A turning saw table is locked by a 40 mm pin that a cylinder pushes up from below. The pin needs a guide that takes its side load; one per machine, 60 a year.

All heights are above the deck plate the guide stands on.

- The pin is 96 mm long and moves 40 mm. Locked, its lower end is at 30 mm. Unlocked, its tip is at 86 mm.
- The seat it enters hangs from the table, and its mouth passes over at 96 mm.
- Four M8 screw holes surround the pin, 54 mm from its axis.

If the blade jams at the far end of the table, the pin's tip takes 24 kN sideways for a moment, at about 105 mm. Slurry drips from above, and play at the pin shows in the cut.

The guide is a thick sleeve welded upright on the deck. Its height is nearly settled by the pin: above 86 mm it guards the retracted tip from the side, and below 96 mm the seat passes freely. I take 90 mm. The locked pin then has 60 mm of the bore round it, of which a grease groove takes 6 mm and leaves 54 mm of bearing.

It is turned from hollow S235 bar, 76 mm outside, which leaves room round the screws. The 24 kN at 105 mm bends its foot by 2.5 kN m. The ring's section modulus is 39,800 mm³, so the stress is 63 MPa.

Welding pulls a sleeve out of round, so the bore is finished to 40.05 mm afterwards. Both ends have a 1 mm chamfer.

A plain sleeve wouldn't keep slurry out. Its top is open, so drips land on the retracted tip, 4 mm below the rim, and grit would work down the bore and wear it. So the wall has a hole for an M6 grease nipple at 50 mm, tapped 8 mm deep and drilled 4.8 mm from there to the bore. It ends in a groove round the bore, 4 mm wide and 2 mm deep, without which the grease would leave on the nipple's side only. Hole and groove are cut before the bore is finished. The pin covers that height in both positions, and fresh grease, pumped in daily, fills the gap and pushes the grit out. The nipple faces away from the table's axle, where a grease gun reaches it from the table's edge.

Some of the grease goes down, into the closed space between pin and cylinder. Once that is full, the pin would stop short of unlocked. I ask the deck plate's designer for a groove in its underside, 8 mm wide and 4 mm deep, from the pin's hole to the plate's nearest edge, where grease and grit can leave.

The part in OpenSCAD (millimetres):

```openscad
// Lock guide.

$fn = 180;

LOCK_D = 40;
LOCK_GUIDE_H = 90;
// an M6 grease nipple: its height, its thread's depth, and the drilling behind it
NIPPLE_Z = 50;
NIPPLE_TAP = 8;
GREASE_WAY = 4.8;
// it leads the grease round the pin
GROOVE_W = 4;
GROOVE_DEPTH = 2;

LOCK_BORE = LOCK_D + 0.05;
d = 76;
bore = LOCK_BORE;
length = LOCK_GUIDE_H;
lead = 1;
groove_lead = min(lead, 0.4 * GROOVE_DEPTH);
eps = 0.01;

// The half section of the guide, with a lead-in on every edge
module half_section() {
    r = d / 2;
    b = bore / 2;
    low = NIPPLE_Z - GROOVE_W / 2;
    high = NIPPLE_Z + GROOVE_W / 2;
    polygon([
        // outside
        [r - lead, 0],
        [r, lead],
        [r, length - lead],
        [r - lead, length],
        // bore, above the groove
        [b + lead, length],
        [b, length - lead],
        [b, high + groove_lead],
        // groove
        [b + groove_lead, high],
        [b + GROOVE_DEPTH, high],
        [b + GROOVE_DEPTH, low],
        [b + groove_lead, low],
        // bore, below the groove
        [b, low - groove_lead],
        [b, lead],
        [b + lead, 0]
    ]);
}

// The nipple's hole; its first part, at the thread's major diameter, is tapped M6
module nipple_hole() {
    translate([0, d / 2 - NIPPLE_TAP, NIPPLE_Z])
        rotate([-90, 0, 0])
            cylinder(d = 6, h = NIPPLE_TAP + eps);
    translate([0, 0, NIPPLE_Z])
        rotate([-90, 0, 0])
            cylinder(d = GREASE_WAY, h = d / 2 - NIPPLE_TAP / 2);
}

difference() {
    rotate_extrude() half_section();
    // The nipple's hole faces away from the table's axle
    nipple_hole();
}
```
